The rear end of a hosed-down servo motor needs a lid over its encoder, with a way out for the encoder lead. Sizes in mm from the metal bracket it sits on, z rearward, y up from the shaft's axis.

- Bracket: 60 square with 10 x 10 corner channels kept clear for tools; round spigot 52.8 x 4 with an O-ring; M2.5 threads at (±16, ±25.7).
- Screw heads 5.5 across and 3 high stand on the bracket at (±27, ±16).
- A steel cup 40.2 across reaches z = 18.6.
- Lead: 6 across, leaves at the top, leaning 30° forward from upright.
- Its silicone bush is 9.2 across and must be held at 9. A clamp plate, 20.3 x 17, presses it with a nose 8 across and 1.2 long, leaving 4.8 of length. Two 2.2 tapping screws, 13.6 apart, hold the plate.
- Room: z up to 36, y up to 50.
- About 100 °C; 100,000 a year.

A lid with a slanted outlet, at 100,000 a year, is a moulding. PA6-GF30 takes the heat and holds tapping screws.

The body follows the bracket's outline and is 19 long, with a bore of 53 over the O-ring. The steel cup reaches 18.6, so the middle is raised: a crown 45 across and 2.2 high gives the cup 0.8 of air behind it.

The outlet is 20.4 wide, and its seat slopes so that the lead leaves square to it. The mould's slide draws upright and can core only the middle of the slanted socket. So the socket, 9 across and 6 deep, is drilled afterwards, with a 6.4 hole on into the cover and two 1.8 pilot holes for the screws. Deep cores from front and rear keep the outlet from being one thick lump.

Four notches, 4.9 deep, clear the bracket's screw heads by 0.5 at the side. They are open outward, so core and cavity shut on each other there, and the walls lean 3°.

CAD program (FreeCAD, mm):

```python
"""Encoder cover."""

import math
import FreeCAD as App
import Part
from FreeCAD import Vector

FRAME = 60
LEAD = 0.4
PLAY = 0.03
CLEARANCE = {2: 2.4, 2.5: 2.9, 3: 3.4}
MOULD_DRAFT, WALL, MOULD_R = 0.6, 2, 0.5
SHUT_OFF = 3  # the lean of faces along which a mould's core shuts on its cavity
FLAT_W = 40
RIB_R = 3
CHANNEL_R = 4.5
BODY_SCREW_AT = (27, 16)
POCKET_W = 6.4
COVER_L = 19
COVER_EDGE = 0.6
COVER_BORE = 53
COVER_FLOOR = 2.2
CROWN_D, CROWN_H, CROWN_T = 45, 2.2, 1.8
COVER_SCREW, COVER_SCREW_AT, NOTCH_L, CORE_PIN, CORE_PIN_AT = 2.5, (16, 25.7), 4.9, 4, (26.1, 16)
OUTLET_W, OUTLET_FRONT, OUTLET_BACK, SEAT_L, SEAT_ANGLE = 20.4, 33, 35.5, 17, 30
CLAMP_SCREW_AT = 6.8
GLAND_D = 9
GLAND_L = 6
GLAND_WAY = (6.4, 12)
GLAND_CORE, DRILL_POINT, TAPPING_HOLE, TAPPING_L = (6.5, 5, 10.8), 118, 1.8, 8
SIDE_CORE_AT, SIDE_CORE_W, MIDDLE_CORE_W, SCREW_BOSS = 7, 2.8, 7.4, 5
OUTLET_CORES, OUTLET_CORE_TOP = [(-SIDE_CORE_AT, SIDE_CORE_W, 9, 12), (0, MIDDLE_CORE_W, 6.5, 4.8), (SIDE_CORE_AT, SIDE_CORE_W, 9, 12)], 37  # place, width, height and depth
FOOT_CORES, FOOT_CORE_Y = [(-SIDE_CORE_AT, SIDE_CORE_W, 4.4, 8.2), (0, MIDDLE_CORE_W, 2.8, 3.8), (SIDE_CORE_AT, SIDE_CORE_W, 4.4, 8.2)], 29.5  # their mouths open just above the bracket


def lean(height, angle):
    return height * math.tan(math.radians(angle))


def polar(r, angle):
    return r * math.cos(math.radians(angle)), r * math.sin(math.radians(angle))


def fourfold(x, y):
    return [(x, y), (-x, y), (-x, -y), (x, -y)]


COVER_SCREWS = fourfold(*COVER_SCREW_AT)
CLAMP_SCREWS = [(CLAMP_SCREW_AT, 0), (-CLAMP_SCREW_AT, 0)]
SEAT_RUN, SEAT_RISE = polar(SEAT_L, SEAT_ANGLE)
SEAT = App.Placement(Vector(0, OUTLET_FRONT + SEAT_RISE / 2, SEAT_RUN / 2), App.Rotation(Vector(1, 0, 0), -90 - SEAT_ANGLE))


def shape(corners, z=0):
    """A wire through corners (x, y), or (x, y, radius) where they are rounded."""
    points = [Vector(c[0], c[1], z) for c in corners]
    count = len(points)
    bends = []
    for k, corner in enumerate(points):
        if len(corners[k]) == 2:
            bends.append([corner])
            continue
        radius = corners[k][2]
        back = (points[k - 1] - corner).normalize()
        ahead = (points[(k + 1) % count] - corner).normalize()
        half = back.getAngle(ahead) / 2
        reach = radius / math.tan(half)
        middle = corner + (back + ahead).normalize() * (radius / math.sin(half) - radius)
        bends.append([corner + back * reach, middle, corner + ahead * reach])
    edges = []
    for k, bend in enumerate(bends):
        if len(bend) == 3:
            edges.append(Part.Arc(*bend).toShape())
        edges.append(Part.makeLine(bend[-1], bends[(k + 1) % count][0]))
    return Part.Wire(edges)


def section(*corners):
    """Half the section of a round piece, as (radius, z)."""
    return Part.Face(shape(corners).rotated(Vector(0, 0, 0), Vector(1, 0, 0), 90))


def turned(*corners):
    return section(*corners).revolve(Vector(0, 0, 0), Vector(0, 0, 1), 360)


def core(x, y, width, height, r, depth, angle=1, z=0):
    """A rounded rectangle drawn out from z by depth. Its sides lean inwards and its corners are cones."""
    a, b = width / 2 - r, height / 2 - r
    end = r - lean(abs(depth), angle)
    axes = [Vector(x + i * a, y + j * b, z) for i, j in fourfold(1, 1)]
    along = Vector(0, 0, depth)
    pieces = []
    if b > 0:
        pieces.append(Part.Face(Part.makePolygon(axes + axes[:1])).extrude(along))
    for k, axis in enumerate(axes):
        out = App.Rotation(Vector(0, 0, 1), 90 * k).multVec(Vector(1, 0, 0))
        points = [axis, axis + out * r, axis + out * end + along, axis + along]
        side = Part.Face(Part.makePolygon(points + points[:1]))
        pieces.append(side.revolve(axis, Vector(0, 0, 1), 90))
        run = axes[k - 1] - axis
        if run.Length > 0:
            pieces.append(side.extrude(run))
    return pieces[0].multiFuse(pieces[1:]).removeSplitter()


def inside_corners(part):
    """The sharp hollow edges of a moulding."""
    found = []
    for edge in part.Edges:
        faces = part.ancestorsOfType(edge, Part.Face)
        middle = edge.valueAt((edge.FirstParameter + edge.LastParameter) / 2)
        one = faces[0].normalAt(*faces[0].Surface.parameter(middle))
        other = faces[-1].normalAt(*faces[-1].Surface.parameter(middle))
        if math.degrees(one.getAngle(other)) > 30 and part.isInside(middle + (one - other).normalize() * PLAY, 1e-6, False):
            found.append(edge)
    return found


def frame_corners(inset=0):
    """The body's outline: a square with a channel at each corner."""
    side, flat, rib, channel = FRAME / 2 - inset, FLAT_W / 2 - inset, RIB_R - inset, CHANNEL_R + inset
    half = [(flat, -side, rib), (flat, -flat, channel), (side, -flat, rib),
            (side, flat, rib), (flat, flat, channel), (flat, side, rib)]
    return half + [(-x, -y, r) for x, y, r in half]


def frame_at(z, inset=0):
    return shape(frame_corners(inset), z)


def cover_notches():
    """Room for the heads of the bracket's screws. The notches are open to the sides, so their walls lean as a shut-off does"""
    r = POCKET_W / 2 + lean(NOTCH_L, SHUT_OFF - MOULD_DRAFT)
    x, y = (v - r for v in BODY_SCREW_AT)
    # the other rounded corners lie outside the cover
    right, back = FRAME / 2 + 2 + r, FLAT_W / 2 + 2 + r
    notches = [core((x + right) / 2, (y + back) / 2, right - x, back - y, r, NOTCH_L, SHUT_OFF)]
    notches += [n.mirror(Vector(0, 0, 0), Vector(0, 1, 0)) for n in notches]
    notches += [n.mirror(Vector(0, 0, 0), Vector(1, 0, 0)) for n in notches]
    return notches


def gland_core():
    """The slide draws upright, so it can core only the middle of the slanted socket"""
    width, height, length = GLAND_CORE
    z = SEAT.multVec(Vector(0, 0, -GLAND_L / 2)).z
    slot = core(0, 0, width, height, height / 2, length)
    return slot.rotated(Vector(0, 0, 0), Vector(1, 0, 0), 90).translated(Vector(0, OUTLET_FRONT + SEAT_RISE, z))


def gland_floor(r):
    """How much deeper the drill's cone lies at that radius than at the socket's wall."""
    return lean(GLAND_D / 2 - r, 90 - DRILL_POINT / 2)


def cover_moulding():
    top, floor, bore, recess = COVER_L + CROWN_H, COVER_L - COVER_FLOOR, COVER_BORE / 2, CROWN_D / 2 - WALL
    draft = lean(COVER_L, MOULD_DRAFT)
    p = Part.makeLoft([frame_at(0), frame_at(COVER_L - COVER_EDGE, draft), frame_at(COVER_L, draft + COVER_EDGE)], True, True)
    # the crown's seam is turned to where the outlet covers it
    crown = Part.makeCone(CROWN_D / 2 + lean(CROWN_H, 5), CROWN_D / 2, CROWN_H, Vector(0, 0, COVER_L))
    p = p.fuse(crown.rotated(Vector(0, 0, 0), Vector(0, 0, 1), 90)).removeSplitter()
    # the outlet: its back is flush with the raised centre
    foot, head = OUTLET_W / 2, OUTLET_W / 2 - lean(top, MOULD_DRAFT)
    front = [Vector(-foot, 0, 0), Vector(foot, 0, 0), Vector(head, 0, top), Vector(-head, 0, top)]
    outlet = Part.Face(Part.makePolygon(front + front[:1])).extrude(Vector(0, FRAME, 0))
    outline = [(FLAT_W / 4, 0), (OUTLET_FRONT, 0), (OUTLET_FRONT + SEAT_RISE, SEAT_RUN), (OUTLET_BACK, top), (FLAT_W / 4, top)]
    side = [Vector(-OUTLET_W, y, z) for y, z in outline]
    outlet = outlet.common(Part.Face(Part.makePolygon(side + side[:1])).extrude(Vector(2 * OUTLET_W, 0, 0)))
    p = p.fuse(outlet).removeSplitter()
    p = p.cut(turned((0, 0), (bore + LEAD, 0), (bore, LEAD / lean(1, 30)), (bore - lean(floor, MOULD_DRAFT), floor, 1), (recess + lean(CROWN_H, 5), floor),
                     (recess, top - CROWN_T), (0, top - CROWN_T)))
    for notch in cover_notches():
        p = p.cut(notch)
    # the outlet, from both ends, and each of the eight ribs are cored out
    above_boss = Part.makeBox(FRAME, FRAME, FRAME, Vector(-FRAME / 2, -FRAME - SCREW_BOSS / 2, -FRAME / 2)).transformed(SEAT.toMatrix())
    for x, width, height, depth in OUTLET_CORES:
        p = p.cut(core(x, OUTLET_CORE_TOP - height / 2, width, height, 1, -depth, z=top).common(above_boss))
    for x, width, height, depth in FOOT_CORES:
        p = p.cut(core(x, FOOT_CORE_Y, width, height, 1, depth))
    for x, y in COVER_SCREWS + fourfold(*CORE_PIN_AT):
        p = p.cut(Part.makeCone(CORE_PIN / 2 + lean(floor, MOULD_DRAFT), CORE_PIN / 2, floor - 0.5, Vector(x, y, 0)))
    p = p.makeFillet(MOULD_R, inside_corners(p))
    p = p.cut(gland_core())
    for x, y in COVER_SCREWS:
        p = p.cut(Part.makeCylinder(CLEARANCE[COVER_SCREW] / 2, top + 2, Vector(x, y, -1)))
    return p


socket, way, depth = GLAND_D / 2, GLAND_WAY[0] / 2, GLAND_WAY[1]
gland = turned((0, 0), (socket + LEAD, 0), (socket, -LEAD), (socket, -GLAND_L), (way, -GLAND_L - gland_floor(way)), (way, -depth), (0, gland_floor(way) - gland_floor(0) - depth))
# the bush's socket and the cable's way on into the cover, drilled square to the seat
p = cover_moulding().cut(gland.transformed(SEAT.toMatrix()))
for x, y in CLAMP_SCREWS:
    hole = Part.makeCylinder(TAPPING_HOLE / 2, TAPPING_L, Vector(x, y, -TAPPING_L))
    p = p.cut(hole.transformed(SEAT.toMatrix()))

result = p
Part.show(result)
```
